- 160 a year, four in each exoskeleton.
- At each hip, a pair of these passes a gas spring's push to the fork that carries the thigh. One lies on each face of the fork, which is 36 mm thick.
- Datum: the hip axis, with the lever's line pointing forward.
- Fork face: a disc of 62 mm with ten M4 threads on a 43 mm circle; two of them lie 18° each side of the lever's line.
- A cap of 54 mm covers the joint from outside. Its 31.9 mm spigot must pass through the lever to the bearing.
- Spring end: an M6 thread in a 12 mm spacer between the two levers, 72 mm from the axis.
- Load: 600 N, up to square to the lever, acting 32 mm outboard of the fork's middle.
- Dust and knocks; it is in plain view.

The spring sits outboard of both levers, so they don't share its push equally. With their middles 19.5 mm each side of the fork's centre, the outer one takes 600 × (32 + 19.5)/39 = 792 N, and the inner one pulls back with 192 N.

A flat plate does this. It is 3 mm 7075-T6, laser cut and tumbled. Its sides run tangent from a 28 mm radius hub to a 9 mm radius tip, so the depth follows the bending. At 40 mm from the axis it is 36 mm deep, and 792 × 32 = 25 N m gives about 39 MPa.

The hub shows 1 mm round the cap. Its 32.3 mm bore clears the spigot, so the cap is centred by the bearing seat and not by the lever. Ten 4.5 mm holes let the cap's own screws clamp the lever, and a 6.6 mm hole takes the M6. The outline is symmetrical, so one piece fits all four places.

The model, in CadQuery:

```python
"""Spring lever."""

import math
import cadquery as cq

CLEAR = {3: 3.4, 4: 4.5, 5: 5.5, 6: 6.6, 8: 9}
CAP_D = 54
CAP_CIRCLE = 43
CAP_SCREWS = 10
JOINT_BEARING = (15, 32, 9, 20.4)
LEVER = 72
LEVER_T = 3

hub, tip = CAP_D / 2 + 1, 9
turn = math.acos((hub - tip) / LEVER)
c, s = math.cos(turn), math.sin(turn)
lever = (
    cq.Workplane("XY")
    .moveTo(hub * c, hub * s)
    .threePointArc((-hub, 0), (hub * c, -hub * s))
    .lineTo(LEVER + tip * c, -tip * s)
    .threePointArc((LEVER + tip, 0), (LEVER + tip * c, tip * s))
    .close()
    .moveTo(LEVER, 0)
    .circle(CLEAR[6] / 2)
    .moveTo(0, 0)
    .circle(JOINT_BEARING[1] / 2 + 0.15)
    .polarArray(CAP_CIRCLE / 2, 90, 360, CAP_SCREWS)
    .circle(CLEAR[4] / 2)
    .extrude(LEVER_T)
)

result = lever
```
